- The piston works in an oil cylinder that helps hold up a robot's arm. Oil acts on the rod side only; the other side breathes filtered air.
- Barrel: steel, 50 mm bore, 306 mm long. The stroke in use is 246 mm.
- Rod: 28 mm, ground. Datum is the shoulder at its end. Behind the shoulder lie a 5 mm relief and then 21 mm of M20 × 2.5 thread. Ahead of it, 3 to 7 mm from the shoulder, lies an O-ring that must seal against the piston.
- At full stroke there is a chamber ahead, 44 mm wide and 19 mm deep.
- Seal: a bought glide ring with an O-ring behind it, for a groove 39 mm in diameter and 4.2 mm wide.
- Pressure: 140 to 190 bar at rest, 272 in fast moves, 300 at most.
- The rod can be held by a key while the piston is tightened from behind.
- 300 a year.

At 300 bar the oil pushes on 1,348 mm² between bore and rod, which gives 40 kN. The piston passes this to the rod through 21 mm of M20 thread.

It is turned from continuously cast ductile iron. The graphite in iron lets it slide on the steel barrel without a separate guide ring. The body is 49.92 mm in diameter and 26 mm long. The 0.04 mm gap on each side also keeps the seal from being squeezed out. The seal groove lies in the middle of the length.

A 40 mm collar reaches 9 mm forward over the rod, with a 28 mm bore and a bevelled mouth that leads it over the O-ring. So oil cannot creep along the thread. At full stroke the collar enters the 44 mm chamber and costs no travel.

Two 5 mm holes in the rear face take a face spanner. Nothing stands out behind the piston.

The part in CadQuery (millimetres):

```python
"""Balancer piston. z = 0 is its rear face, and z points forward along the rod, whose shoulder lies at z = 26."""

import cadquery as cq

LEAD = 1  # lead-in of pilots and seats
PLAY = 0.04
BARREL_BORE = 50
ROD_D = 28
ROD_THREAD = 20
PISTON_L = 26
PISTON_GROOVE = (39, 4.2)
PISTON_COLLAR = (40, 9)
SPANNER_R = 16


def groove(r, z0, z1, depth):
    return [(r, z0), (r - depth, z0), (r - depth, z1), (r, z1)]


PISTON_R = BARREL_BORE / 2 - PLAY
END_R = ROD_THREAD / 2
PISTON_END = PISTON_L + PISTON_COLLAR[1]

outside = [
    (PISTON_R - LEAD, 0),
    (PISTON_R, LEAD),
    *groove(
        PISTON_R,
        (PISTON_L - PISTON_GROOVE[1]) / 2,
        (PISTON_L + PISTON_GROOVE[1]) / 2,
        PISTON_R - PISTON_GROOVE[0] / 2,
    ),
    (PISTON_R, PISTON_L - LEAD),
    (PISTON_R - LEAD, PISTON_L),
    (PISTON_COLLAR[0] / 2, PISTON_L),
    (PISTON_COLLAR[0] / 2, PISTON_END),
]
inside = [
    (END_R, 0),
    (END_R, PISTON_L),
    (ROD_D / 2, PISTON_L),
    (ROD_D / 2, PISTON_END - 2),
    (ROD_D / 2 + 0.8, PISTON_END),
]

piston = (
    cq.Workplane("XZ")
    .polyline(outside + inside[::-1])
    .close()
    .revolve(360, (0, 0, 0), (0, 1, 0))
)

# for a face spanner
spanner_holes = (
    cq.Workplane("XY")
    .pushPoints([(SPANNER_R, 0), (-SPANNER_R, 0)])
    .circle(5 / 2)
    .extrude(6)
)

result = piston.cut(spanner_holes)
```
